This intermediate shaft takes drive from one chain and hands it to one or two others. All places are measured inward from the outer face of the outer bearing's ring.

The bearings have 25 mm bores, are centred at 19.7 and 175.7 mm, and the inner one's ring ends at 195.4. Between them sit the driven wheel's hub, from 34 to 91 mm, and two pinions, from 91 to 116 and from 125 to 150. All have 25 mm bores and keyways 8 mm wide for a key 7 mm high.

In the worst case 155 N m arrives through the hub and leaves through the first pinion, whose chain pulls 5.05 kN at 95.7 mm. That is the motor's short peak; at its rated torque 58 N m arrives. The shaft must not drift inward. Speed is 426 rpm, in a damp, oily space. Twenty a year, four in each vehicle.

Every bore is 25 mm, so the shaft is one plain diameter, ground to 24.98 mm for the bearings. It is 197 mm long: flush with the outer ring and 1.6 mm past the inner one.

A single 100 mm keyseat, from 49 to 149 mm, drives the hub and both pinions, so they stay in line. It is 4 mm deep.

The chain pull bends the shaft with 5.05 kN × 80 × 76 / 156 = 197 N m. In the keyed section that is 157 MPa, with 56 MPa of torsion, or about 185 MPa combined. C45 yields at 300 or more, so a peak does not bend it for good.

The bending also reverses at every turn, and the keyseat about doubles it locally. At the rated 58 N m that makes 157 × 58 / 155 × 2 = 117 MPa, under the 200 or so that C45 endures without end. At 155 N m it is 314 MPa, which C45 bears for some tens of thousands of turns only. Each peak is short, but they add up: 30,000 turns at 426 rpm are 70 minutes, which years of use can reach. So C45 is not enough, and the shaft must be made of 42CrMo4, quenched and tempered, which endures 350 MPa or so. Its shape stays as drawn.

The outer end is tapped M10, 24 mm deep. A bolt and a large washer there bear on the bearing's ring and stop inward drift. Both ends have 1 mm chamfers to start the bearings. Thin phosphating, at most 0.005 mm a side, and oil protect the surface and leave 0.01 mm of the 0.02 mm clearance.

The part in build123d (millimetres):

```python
"""Jackshaft. z = 0 is its inner end; the brief measures from the outer end, at z = 197."""

from build123d import *

ON = (Align.CENTER, Align.CENTER, Align.MIN)
PITCH = {3: 0.5, 4: 0.7, 5: 0.8, 6: 1, 8: 1.25, 10: 1.5, 12: 1.75, 20: 2.5}
SLIP = 0.02
JACK_KEY = (8, 7, 100, 4)
JACK_D = 25
JACK_L = 197
JACK_KEY_AT = 98
JACK_TAP = 10
JACK_TAP_L = 24
JACK_DRILL_L = 30
SHAFT_CHAMFER = 1


def half_section(*points):
    """An outline of (radius, z), to be revolved about Z."""
    with BuildSketch(Plane.XZ) as half:
        Polygon(*points, align=None)
    return half.sketch


def radial(radius, z, angle=0):
    """On a round piece, with Z pointing outward."""
    return Rot(0, 0, angle) * Pos(radius, 0, z) * Rot(0, 90, 0)


def drilling(diameter, depth):
    """What a 118 degree drill takes away, from z = 0 down."""
    with BuildPart() as part:
        revolve(half_section((0, 0), (diameter / 2, 0), (diameter / 2, -depth), (0, -depth - 0.3 * diameter)), Axis.Z)
    return part.part


def keyseat(diameter, z, key):
    width, height, length, depth = key
    with BuildSketch(Plane(radial(diameter / 2 - depth, z))) as seat:
        SlotOverall(length, width)
    return seat.sketch


with BuildPart() as part:
    Cylinder((JACK_D - SLIP) / 2, JACK_L, align=ON)
    chamfer(part.edges().filter_by(GeomType.CIRCLE), SHAFT_CHAMFER)
    with Locations((0, 0, JACK_L)):
        Hole(JACK_TAP / 2, JACK_TAP_L)
        add(drilling(JACK_TAP - PITCH[JACK_TAP], JACK_DRILL_L), mode=Mode.SUBTRACT)
    extrude(keyseat(JACK_D, JACK_KEY_AT, JACK_KEY), amount=10, mode=Mode.SUBTRACT)

result = part.part
```
